The swivelling front caster of a floor robot hangs on this stem and turns with it in the chassis. Datum: the swivel axis, z above ground.
- Caster body, moulded: a blind bore from z 29 down to 21.5, tapering from 4.10 to 3.94 mm. The stem must stay fast in it.
- Chassis socket, moulded: z 30.2 to 41, bore 4.12 mm at its narrowest. The stem turns here, in grease.
- Upward load 5.7 N. A door sill may push the caster with 16 N at z 2.5.
- The caster must stay on when the robot is lifted, yet be removable from inside. The machine already uses DIN 6799 clips of size 3.2.
- 100,000 a year.

The clip decides the diameter: size 3.2 is made for shafts of 4 to 5 mm. Bending would allow a thinner stem. A sill pushes with 16 N, 27.7 mm below the socket's mouth, which makes 443 N mm. In a 4 mm stem that is 443 / 6.28 = 71 MPa, easy for cold-headed low-carbon steel.

The lower end reaches z 22, where the body's bore has narrowed below 4 mm. It would grip a smooth stem only below z 24.2, though, and by 0.04 mm at most. A smooth stem 0.02 mm under size in a bore 0.02 mm over size would have no grip left, and the caster could drop off when the robot is lifted. So the stem has a straight knurl, rolled up to 4.15 mm across from z 24 to 28. Its crests are wider than the bore by 0.15 mm at the lower end and 0.07 mm at the upper; the same two errors still leave 0.11 and 0.03 mm. The program draws the knurl as a plain band over the crests. A collar 7 mm across and 1.2 mm thick fills the gap between body and socket. It passes the robot's weight to the caster as a steel thrust face, and also sets how far the stem is pressed in.

Above the socket a groove, 3.2 mm across and 0.65 wide, starts at z 41.15. A clip there keeps the caster on and leaves it a little end play. Both ends are chamfered for assembly.

At this volume the collar is upset from wire, which saves turning a 7 mm bar down to 4.

The part in CadQuery (millimetres):

```python
"""Caster stem."""

import cadquery as cq

CLIP_GROOVE_D, CLIP_GROOVE_W = 3.2, 0.65  # for the clip DIN 6799 3.2
STEM_D, STEM_FOOT, STEM_COLLAR, STEM_COLLAR_T, SOCKET_TOP = 4, 22, 29, 1.2, 41
STEM_KNURL_D, STEM_KNURL_FROM, STEM_KNURL_TO = 4.15, 24, 28  # a straight knurl, drawn plain over its crests, keeps the stem fast in the caster body

STEM_TOP, STEM_COLLAR_D, STEM_GROOVE = SOCKET_TOP + 2.6, 7, SOCKET_TOP + 0.15

r, knurl, collar, groove = STEM_D / 2, STEM_KNURL_D / 2, STEM_COLLAR_D / 2, CLIP_GROOVE_D / 2
stem = (
    cq.Workplane("XZ")
    .polyline([
        (0, STEM_FOOT),
        (r - 0.3, STEM_FOOT),
        (r, STEM_FOOT + 0.3),
        (r, STEM_KNURL_FROM),
        (knurl, STEM_KNURL_FROM + 0.2),
        (knurl, STEM_KNURL_TO),
        (r, STEM_KNURL_TO),
        (r, STEM_COLLAR),
        (collar, STEM_COLLAR),
        (collar, STEM_COLLAR + STEM_COLLAR_T),
        (r, STEM_COLLAR + STEM_COLLAR_T),
        (r, STEM_GROOVE),
        (groove, STEM_GROOVE),
        (groove, STEM_GROOVE + CLIP_GROOVE_W),
        (r, STEM_GROOVE + CLIP_GROOVE_W),
        (r, STEM_TOP - 0.3),
        (r - 0.3, STEM_TOP),
        (0, STEM_TOP),
    ])
    .close()
    .revolve(360, (0, 0), (0, 1))
)

result = stem
```
